A trailer's sealed control box is to stand on the front of its axle, under the bed. The box is taller than the axle, so it needs a mounting. Heights are from the axle's centre.

- Axle: 50 mm square steel tube with a flat, upright front face.
- Box: two feet, one above the other, 5.5 mm thick, with M4 x 10 screws at 16 mm below and 82 mm above the centre. It comes off downwards, and only its front can be reached.
- The bed's mesh floor is 126 mm above the centre.
- The box weighs about half a kilogram and is shaken hard; allow 50 N in any direction.
- Mud and water thrown up by the wheels.
- 30 a year.

Only the lower screw falls on the axle; the upper one is 57 mm above it. A flat upright plate reaches both, so nothing has to be folded. It is laser-cut from S235, which welds straight to the axle and is coated with it.

It is 116 mm high and 60 mm wide. The lower 50 mm lies on the whole height of the tube for welding, and the rest stands up behind the box, 35 mm short of the mesh.

Nobody can hold a nut behind the plate, so both holes are tapped M4, 98 mm apart. That sets the thickness at 5 mm: an M4 x 10 screw through a 5.5 mm foot has 4.5 mm left, which uses nearly all of the thread and stops short of the axle tube behind the lower hole.

CAD program (FreeCAD, mm):

```python
"""Module plate, drawn lying on the face that meets the axle: y is up and z forward once it is welded on.

The origin is the plate's middle, 33 mm above the axle's centre.
"""

import FreeCAD as App
import Part
from FreeCAD import Vector

MODULE_PLATE_T = 5
MODULE_EAR = 49
SIDES = (-1, 1)


def make_module_plate():
    width, height = 60, 2 * MODULE_EAR + 18
    plate = Part.makeBox(width, height, MODULE_PLATE_T, Vector(-width / 2, -height / 2, 0))
    corners = [e for e in plate.Edges if e.BoundBox.ZLength > MODULE_PLATE_T / 2]
    plate = plate.makeFillet(8, corners)
    holes = [Part.makeCylinder(4 / 2, MODULE_PLATE_T, Vector(0, j * MODULE_EAR, 0)) for j in SIDES]
    return plate.cut(holes)


result = make_module_plate()
Part.show(result)
```
